A hand lever's hub drives a cam through a toothed belt, and this part passes the hub's motion to the belt. Measure from the hub's underside, downward, about its axis. The hub is 100 mm across, with M4 threads 10 deep at radius 22, at 30°, 210° and 300°. A bearing lies flush in that face, its outer ring 28 mm across; an 18 mm washer and a screw head on its shaft stand 7.6 mm below. The belt is HTD 5M, 9 mm wide, with its middle at 5.5 mm. The cam's pulley has 44 teeth and must turn 1:1. The belt already hangs on it when this part is fitted from below. The bench is 26 mm down. The drive carries 1.5 N m, by hand, over 90°. Sixty are needed a year.

A ratio of 1:1 sets 44 teeth, 68.9 mm across the tips. The belt pulls with only 1.5 N m / 35 mm = 43 N, so aluminium will do. The blank is turned and the tooth gaps, 2.2 deep and 3.2 wide, are milled from the open end.

There is one flange, 71.9 mm across and 1.5 thick, at the bottom. The hub's own face guards the belt's upper edge. With a second flange the pulley could not enter the hanging loop. The 12 mm height leaves 10.5 mm of teeth for the 9 mm belt.

The 25 mm bore clears the 18 mm washer, yet laps the bearing's outer ring by 1.5 mm all round and so helps to keep it in. Three M4 cap screws are sunk 4.4 mm, which puts their heads just inside the lower face.

CAD program (CadQuery, mm):

```python
"""Lever pulley. z = 0 is its lower face, 12 below the hub's underside, and z points up to the hub."""

from math import cos, radians, sin
import cadquery as cq


def polar(r, angle):
    return (r * cos(radians(angle)), r * sin(radians(angle)))


def circle(r, angles):
    return [polar(r, angle) for angle in angles]


METRIC = {2: (0.4, 2.4, 3.8, 4.3, 1.5), 3: (0.5, 3.4, 5.5, 6.2, 2.5), 4: (0.7, 4.5, 7, 8, 3), 5: (0.8, 5.5, 8.5, 9.5, 4),
          6: (1, 6.6, 10, 11, 5), 8: (1.25, 9, 13, 14.5, 6), 10: (1.5, 11, 16, 18, 8), 12: (1.75, 13.5, 18, 20, 10)}
HEAD_SINK = 0.4  # a cap head lies this far under the face
PULLEY_TEETH, PULLEY_D, PULLEY_H, PULLEY_RIM = 44, 68.9, 12, 1.5  # HTD 5M
PULLEY_GAP = (2.2, 3.2)
PULLEY_SCREWS = circle(22, (30, 210, 300))


def toothed_wheel(bore):
    wheel = (
        cq.Workplane("XY", origin=(0, 0, PULLEY_RIM))
        .circle(PULLEY_D / 2)
        .circle(bore / 2)
        .extrude(PULLEY_H - PULLEY_RIM)
    )
    gaps = (
        cq.Workplane("XY", origin=(0, 0, PULLEY_RIM))
        .polarArray(PULLEY_D / 2, 0, 360, PULLEY_TEETH)
        .slot2D(2 * PULLEY_GAP[0], PULLEY_GAP[1])
        .extrude(PULLEY_H - PULLEY_RIM)
    )
    rim = cq.Workplane("XY").circle((PULLEY_D + 3) / 2).circle(bore / 2).extrude(PULLEY_RIM)
    return wheel.cut(gaps).union(rim)


def counterbore(mouths, m, depth):
    """Screw holes that go up from z = 0, with the heads sunk in the underside."""
    clear = cq.Workplane("XY").pushPoints(mouths).circle(METRIC[m][1] / 2).extrude(depth)
    heads = cq.Workplane("XY").pushPoints(mouths).circle(METRIC[m][3] / 2).extrude(m + HEAD_SINK)
    return clear.union(heads)


result = toothed_wheel(25).cut(counterbore(PULLEY_SCREWS, 4, PULLEY_H))
```
